Inside the hollow steel ball of a friction wrist, one part must press on the ball's polished inner face, a sphere of 14 mm radius. An M8 stud, fixed to the hand, enters through an 18.6 mm round window in the ball's front and passes through this part. A keyed washer, 16 mm across, pushes on the part's back with 850 N from springs; its face lies 6.6 mm in front of the ball's centre. The ball tilts up to 18° up and down about that centre and turns without end. The part must slide smoothly, without grease or stick-slip, and add to the friction that holds the hand. It goes in through the ball's rear bore, 28 mm wide. Yearly need: ten.

Smooth dry sliding on polished steel points to acetal, turned from bar. The front is a sphere of 14 mm radius, to match the ball. The back is flat for the washer, and an 8.2 mm hole clears the stud.

The outside diameter follows from the window. The window's edge lies 42° off the axis, and a tilt of 18° carries it to 60° on one side. A shoe 24 mm across reaches 59°, so it bears all round through nearly the whole range and just runs out on one side at the very end. It still enters the 28 mm bore easily.

With the wrist straight, the bearing band lies between 9.3 and 12 mm radius. Its projected area is 181 mm², so 850 N make 4.7 MPa. The washer's side sees about 5.7 MPa. Acetal will creep and wear a little under that, which the springs must follow.

The part in FreeCAD (millimetres):

```python
"""Wrist shoe. Presses on the ball from within."""

import FreeCAD as App
import Part
from FreeCAD import Vector

BALL_INNER_R = 14
SHOE_FACE, SHOE_D = -6.6, 24
STUD_D = 8

ball = Part.makeSphere(BALL_INNER_R)
shoe = Part.makeCylinder(SHOE_D / 2, SHOE_FACE + 15, Vector(0, 0, -15))
bore = Part.makeCylinder(STUD_D / 2 + 0.1, SHOE_FACE + 17, Vector(0, 0, -16))

result = ball.common(shoe.cut(bore))
Part.show(result)
```
